Design the roof of a small racing quadcopter. It holds the battery, closes the frame and shields the camera. Datum: midway between the four motors, x right, y forward, in mm.

1. M3 screws into standoffs at (±13.5, 21) and (±23.5, −26).
2. A plug holder hangs below on M2 screws at (±9.8, −51) and (±9.8, −45). Its lugs stand behind the roof's rear edge, which lies at y −60 and is 18.8 wide.
3. Propellers of 127 turn about (±73.2, ±73.2); stay outside their circles.
4. Battery 35 wide, with a strap 25 by 2.
5. A 14 mm lens rises on the centreline ahead of y 30. Guard both its sides to at least y 55.
6. Two spare 3 mm holes at (±5.5, 21).
7. Classroom grade, never flown, low cost. A flight grade of the same shape must take 50 N on a guard's tip.

Yearly need: 500.

The propeller circles draw most of this outline. The flanks curve in from ears around the rear screws to the narrow tail, and the front splits into two prongs. The ears clear the circles by 1.1 mm and the prongs by 0.9 mm.

The prongs end at y 57.7, 16 mm apart, so the lens has 1 mm on each side. A 50 N knock at a tip gives about 171 MPa near the root, where the prong is 5.0 by 3 mm; 2 mm sheet would see more than twice that. Carbon-epoxy can be asked to bear it in the flight grade. For the classroom, phenolic laminate is cheaper and is routed to the same shape.

Two slots, 33.5 by 3.2 mm, take the strap. Their inner edges are 36.6 mm apart, just outside the battery, and the strap bears on the sheet between them. Under 0.8 mm of sheet is left outside the rear M2 holes, the price of the narrow tail.

The part in build123d (millimetres):

```python
"""Top plate."""

from math import cos, radians, sin, sqrt
from build123d import *

M2, M25, M3 = 2, 2.5, 3
CLEARANCE = {M2: 2.2, M25: 2.9, M3: 3.2}
NOTCH_R = 1.2
FRONT_POST, REAR_POST = (13.5, 21), (23.5, -26)
TOP_T = 3
TOP_HALF, SHOULDER_Y, SHOULDER_R, EAR_R, EAR_BLEND_R = 23.2, 19.7, 3, 3.9, 6
FLANK_ANGLE, FLANK_MID, TOP_TAIL_HALF, TOP_TAIL_Y = -40, (15.6, -42.5), 9.4, -60  # the flank leaves the ear at this angle
BROW_HALF, BROW_Y, BROW_R = 18.3, 30, 2
PRONG_KNEE_Y, PRONG_KNEE_R, PRONG_TIP_Y, PRONG_TIP_R = 38, 8, 57.7, 1.3
PRONG_OUTSIDE = ((13.5, 48), 10.7)  # middle of the curve, and x at the tip
PRONG_INSIDE = (8, (10, 45), 14)  # x at the tip, middle of the curve, x at the root
STRAP_SLOT_X, STRAP_SLOT_W, STRAP_SLOT_L = 19.9, 3.2, 33.5
OPTION_HOLE_X, OPTION_HOLE_D = 5.5, 3  # spare holes between the front screws
BRACKET_SCREW_X, BRACKET_SCREW_YS = 9.8, (9, 15)
SIDES = (-1, 1)
POSTS = [(side * x, y) for x, y in (FRONT_POST, REAR_POST) for side in SIDES]
BRACKET_HOLES = [(side * BRACKET_SCREW_X, y) for y in BRACKET_SCREW_YS for side in SIDES]
BRACKET_SCREWS = [(x, TOP_TAIL_Y + y) for x, y in BRACKET_HOLES]
OPTION_HOLES = [(side * OPTION_HOLE_X, FRONT_POST[1]) for side in SIDES]


def round_corner(sketch, near, radius):
    """Rounds the corner of a sketch that lies nearest to a point."""
    fillet(sketch.vertices().sort_by_distance(Vector(near))[0], radius)


def heading(angle):
    return Vector(cos(radians(angle)), sin(radians(angle)))


ear = Vector(REAR_POST)
ear_end = ear + heading(FLANK_ANGLE) * EAR_R
ear_start = Vector(TOP_HALF, ear.Y + sqrt(EAR_R ** 2 - (TOP_HALF - ear.X) ** 2))
knee = (BROW_HALF, PRONG_KNEE_Y)
outer_tip, inner_tip, inner_root = (PRONG_OUTSIDE[1], PRONG_TIP_Y), (PRONG_INSIDE[0], PRONG_TIP_Y), (PRONG_INSIDE[2], BROW_Y)
with BuildPart() as plate:
    with BuildSketch() as plan:
        with BuildLine():
            Polyline(inner_root, (0, BROW_Y), (0, TOP_TAIL_Y), (TOP_TAIL_HALF, TOP_TAIL_Y))
            ThreePointArc((TOP_TAIL_HALF, TOP_TAIL_Y), FLANK_MID, ear_end)
            ThreePointArc(ear_end, ear + Vector(EAR_R, 0), ear_start)
            Polyline(ear_start, (TOP_HALF, SHOULDER_Y), (BROW_HALF, SHOULDER_Y), knee)
            ThreePointArc(knee, PRONG_OUTSIDE[0], outer_tip)
            Line(outer_tip, inner_tip)
            ThreePointArc(inner_tip, PRONG_INSIDE[1], inner_root)
        make_face()
        for corner, radius in ((ear_start, EAR_BLEND_R), ((TOP_HALF, SHOULDER_Y), SHOULDER_R), ((BROW_HALF, SHOULDER_Y), NOTCH_R),
                               (knee, PRONG_KNEE_R), (outer_tip, PRONG_TIP_R), (inner_tip, PRONG_TIP_R), (inner_root, BROW_R)):
            round_corner(plan, corner, radius)
        with Locations((STRAP_SLOT_X, 0)):
            SlotOverall(STRAP_SLOT_L, STRAP_SLOT_W, rotation=90, mode=Mode.SUBTRACT)
        mirror(about=Plane.YZ)
    extrude(amount=TOP_T)
    with Locations(*POSTS):
        Hole(CLEARANCE[M3] / 2)
    with Locations(*OPTION_HOLES):
        Hole(OPTION_HOLE_D / 2)
    with Locations(*BRACKET_SCREWS):
        Hole(CLEARANCE[M2] / 2)

result = plate.part
```
